- Turning top of a drone motor: joins magnet ring, shaft and propeller, and should help to cool the windings.
- Datum: the top of the upper bearing's inner ring (15.8 mm across), on which the part rests; heights upward.
- Shaft: 12.04 mm where it is pressed in; its 16 mm head bears on the part at 15 mm.
- Magnet ring: 90 mm outside, 87.4 mm bore, top face at 8 mm; held by its bore, above the magnets, which line it up to 3.5 mm and leave 84 mm between them.
- Stator, standing still: iron 83 mm across up to 3.5 mm; windings up to 5.3 mm, between 25 and 40 mm from the axis.
- Propeller: sits at 15 mm, held by four M3 screws on a 22 mm square, which reach 7.5 mm down.
- Loads: 5.5 N m, 147 N of lift, 4,600 rpm.
- Rain and spray; 2,400 a year.

Everything here must run true to one axis, so the bell is turned from 6061, and its fan is milled afterwards.

A central boss, 15.5 mm across at its foot, rests on the bearing's inner ring alone. Outside, a register 87.45 mm across and 4 mm deep is 0.05 mm tight in the magnet ring. Its outer face is unbroken, so it presses evenly all round.

The lid between them is 7 mm thick, which gives the M3 screws their thread. Peak torque puts 5.5 N m / 15.6 mm / 4 = 88 N across each.

Twelve radial pockets, 12.7 mm wide, are milled up into the lid and leave a roof of 1.6 mm. The webs between them work as fan blades. Slots 4 mm high open the pockets through the rim above the register, so that spinning draws air up past the windings and throws it out.

CAD program (CadQuery, mm):

```python
"""Bell. The brief's datum, the top of the upper bearing's inner ring, lies at z = 38."""

import cadquery as cq

BEARING_BORE = 12
BEARING_W = 6
BEARING_RING = 15.8
BEARING_Z, SPACER_L = 20, 6
UPPER_BEARING_Z = BEARING_Z + BEARING_W + SPACER_L
CIRCLIP_Z = UPPER_BEARING_Z + BEARING_W
BELL_D, RING_BORE, RING_Z = 90, 87.4, (22, 46)
BELL_TOP, BELL_UNDER, BELL_BOSS_R = 53, 46, 9
SKIRT_Z, SKIRT_R, SKIRT_PRESS = 42, 41, 0.05  # the unbroken register that is pressed into the magnet ring, with retaining compound
FAN_WAYS, FAN_W, FAN_POCKET, FAN_ROOF = 12, 12.7, (31, 35.5), 51  # pockets under the bell's lid draw air up through the stator
FAN_SLOT_H, FAN_SLOT_D, FAN_SLOT_AT = 4, 20, 48  # and slots in the rim, above the register, throw it out
HUB_SCREWS = [(sx * 11, sy * 11) for sx in (1, -1) for sy in (1, -1)]  # M3 on a 31 mm circle


def bell_profile():
    """(radius, height) from the bore to the rim: of the underside, whose boss bears on the upper bearing, and of the top."""
    bore, spigot, boss, rim = BEARING_BORE / 2, (RING_BORE + SKIRT_PRESS) / 2, BEARING_RING / 2 - 0.15, BELL_D / 2
    under = [(bore, CIRCLIP_Z), (boss, CIRCLIP_Z), (boss, SKIRT_Z), (spigot - 0.3, SKIRT_Z), (spigot, SKIRT_Z + 0.5), (spigot, RING_Z[1]), (rim, RING_Z[1])]
    return under, [(bore, BELL_TOP), (20, BELL_TOP), (22, BELL_TOP - 0.4), (rim - 0.8, BELL_TOP - 0.4), (rim, BELL_TOP - 1.2)]


under, top = bell_profile()
body = cq.Workplane("XZ").polyline(under + top[::-1]).close().revolve(360, (0, 0, 0), (0, 1, 0))

recess = (
    cq.Workplane("XY", origin=(0, 0, SKIRT_Z))
    .circle(SKIRT_R)
    .circle(BELL_BOSS_R)
    .extrude(BELL_UNDER - SKIRT_Z)
)
pockets = (
    cq.Workplane("XY", origin=(0, 0, SKIRT_Z))
    .polarArray(sum(FAN_POCKET) / 2, 0, 360, FAN_WAYS)
    .slot2D(FAN_POCKET[1] - FAN_POCKET[0] + FAN_W, FAN_W)
    .extrude(FAN_ROOF - SKIRT_Z)
)
slots = (
    cq.Workplane("XY", origin=(0, 0, FAN_ROOF))
    .polarArray(FAN_SLOT_AT, 0, 360, FAN_WAYS)
    .circle(FAN_SLOT_D / 2)
    .extrude(-FAN_SLOT_H)
)

result = (
    body.cut(recess)
    .cut(pockets)
    .cut(slots)
    .copyWorkplane(cq.Workplane("XY", origin=(0, 0, BELL_TOP)))
    .pushPoints(HUB_SCREWS)
    .hole(3)  # M3
)
```
